We need the back plate of a hollow guitar body, 120 a year. Datum: gluing plane, x from the tail, y from the centreline.

It closes a 3 mm rim with 4 mm linings inside it, and a flat centre block 100 mm wide. Two 8 mm dowels stand 8 mm out of the block on the centreline, at x = 80 and 292. A binding 1.5 mm wide and 5 mm high goes round the plate, inside the body's outline.

Outline, tangent arcs from the tail (radius/turn, minus = hollow): 200/12°, 168/68°, 136/45°, 360/9°, -44/72° on both sides. Then bass 380/7°, 68/73°, 89/31°, 290/7°; treble 310/9°, 51/32°, 34/81°, 42/41°, -22/135°, and straight to the neck joint at x = 476.5.

It should look arched, stay within 20 mm of the gluing plane, and be light over the two chambers beside the block. Players lean on it; rooms vary from dry to damp.

The plate has to be thin over the chambers, yet flat where it meets the block. Carving gives both in one piece, so I rout it from a book-matched pair of solid acacia boards and lacquer it.

The edge is 5 mm thick, to match the binding, and stands 1.5 mm inside the outline. After a flat margin the outside rises to 12.5 mm above the edge near the tail and sinks toward the neck. That makes 17.5 mm from the gluing plane at most.

Over the chambers the inside follows the arch about 5 mm below it. Over the block I leave a solid pad, 100 mm wide at the glue face, with flanks at 45 degrees so that the thickness doesn't change in a step. The dowel holes are 8 mm wide and 8.5 mm deep, which leaves half a millimetre for glue.

Solid wood will swell across the grain and press on the binding. I accept that for the carved shape.

CAD program (CadQuery, mm):

```python
"""Back. The gluing plane is at z = 5 and the arched outside faces down; the bass side is +y."""

from math import copysign, cos, radians, sin, tan
import cadquery as cq

LOWER_BOUT = [(200, 12), (168, 68), (136, 45), (360, 9), (44, -72)]
UPPER_BOUT = [(380, 7), (68, 73), (89, 31), (290, 7)]
CUTAWAY = [(310, 9), (51, 32), (34, 81), (42, 41), (22, -135)]
JOINT_X, DEPTH = 476.5, 44  # the neck joins at fret 15
PLATE_T = 5
BINDING_T = 1.5
RIM_H, TOP_Z = DEPTH - 2 * PLATE_T, DEPTH - PLATE_T
BLOCK_W = 100
DOWEL_D, DOWEL_L, DOWELS = 8, 50, ((80, 0), (292, 0))  # through the block, they place top and back on it
DOWEL_DEEP = (DOWEL_L - RIM_H) / 2 + 0.5
ARCH_LOWER = [((19, 57), (127, 20)), ((52, 112), (135, 40)), ((105, 150), (152, 54)), ((165, 163), (178, 60)),
              ((222, 148), (215, 58)), ((270, 112), (260, 53)), ((312, 90), (303, 51)), ((354, 103), (340, 51))]
ARCH_UPPER = [((403, 119), (372, 51)), ((445, 100), (395, 46)), ((464, 55), (406, 26)), ((460, 6), (409, 0)), ((436, -16), (409, -20)),
              ((412, -36), (403, -37)), ((410, -68), (394, -48)), ((422, -98), (381, -51)), ((398, -117), (364, -51))]
ARCH = [((11, 0), (125, 0)), *ARCH_LOWER, *ARCH_UPPER, *[((x, -y), (u, -v)) for (x, y), (u, v) in ARCH_LOWER[::-1]]]
ARCH_RISE = [0, 0.17, 0.53, 0.87, 1]  # share of the height at even steps from foot to crown
ARCH_RUNOUT_X = 484  # where the crown's plane meets the level of the edge
NECK_ANGLE = 2
GLUE = 0.1
SLOPE = tan(radians(NECK_ANGLE))


def crown_z(x):
    return DEPTH + (ARCH_RUNOUT_X - x) * SLOPE


def flank(chain, side, inset):
    """Points along a chain of tangent arcs from the tail: the start, then the middle and end of each arc."""
    x, y, heading = inset, 0, radians(90 * side)
    points = [(x, y)]
    for radius, turn in chain:
        r = (radius - inset * copysign(1, turn)) * copysign(1, -side * turn)
        sweep = radians(-side * turn)
        for a in (heading + sweep / 2, heading + sweep):
            points.append((x + r * (sin(a) - sin(heading)), y + r * (cos(heading) - cos(a))))
        (x, y), heading = points[-1], heading + sweep
    return points


def body_plan(inset):
    """The body's edge, so far inside, from the neck round the cutaway and the tail to the neck again."""
    treble, bass = flank(LOWER_BOUT + CUTAWAY, -1, inset), flank(LOWER_BOUT + UPPER_BOUT, 1, inset)
    points = treble[::-1] + bass[1:]
    plan = cq.Workplane("XY", origin=(0, 0, TOP_Z)).moveTo(*points[0])
    for middle, end in zip(points[1::2], points[2::2]):
        plan = plan.threePointArc(middle, end)
    return plan.lineTo(bass[-1][0], treble[-1][1]).close()


def arch():
    contours = []
    for k, rise in enumerate(ARCH_RISE):
        t = k / (len(ARCH_RISE) - 1)
        ring = [(x + (u - x) * t, y + (v - y) * t) for (x, y), (u, v) in ARCH]
        ring = [cq.Vector(x, y, DEPTH + rise * (crown_z(x) - DEPTH)) for x, y in ring]
        edge = cq.Edge.makeSpline(ring, periodic=True, parameters=list(range(len(ring) + 1)))
        contours.append(cq.Wire.assembleEdges([edge]))
    return cq.Workplane(obj=cq.Solid.makeLoft(contours))


def plate():
    """An arched plate, flat inside where it lies on the block."""
    dome = arch()
    # the pad, with flanks at 45 degrees
    pad = (
        cq.Workplane("YZ")
        .polyline([(side * (BLOCK_W / 2 + up), TOP_Z + up) for side, up in ((-1, -1), (1, -1), (1, 20), (-1, 20))])
        .close()
        .extrude(JOINT_X)
    )
    chambers = dome.translate((0, 0, -PLATE_T - GLUE)).cut(pad)  # the two air chambers
    dowels = (
        cq.Workplane("XY", origin=(0, 0, TOP_Z))
        .pushPoints(DOWELS)
        .circle(DOWEL_D / 2)
        .extrude(DOWEL_DEEP)
    )
    return body_plan(BINDING_T).extrude(PLATE_T).union(dome).cut(chambers).cut(dowels)


result = plate().mirror("XY", (0, 0, DEPTH / 2))
```
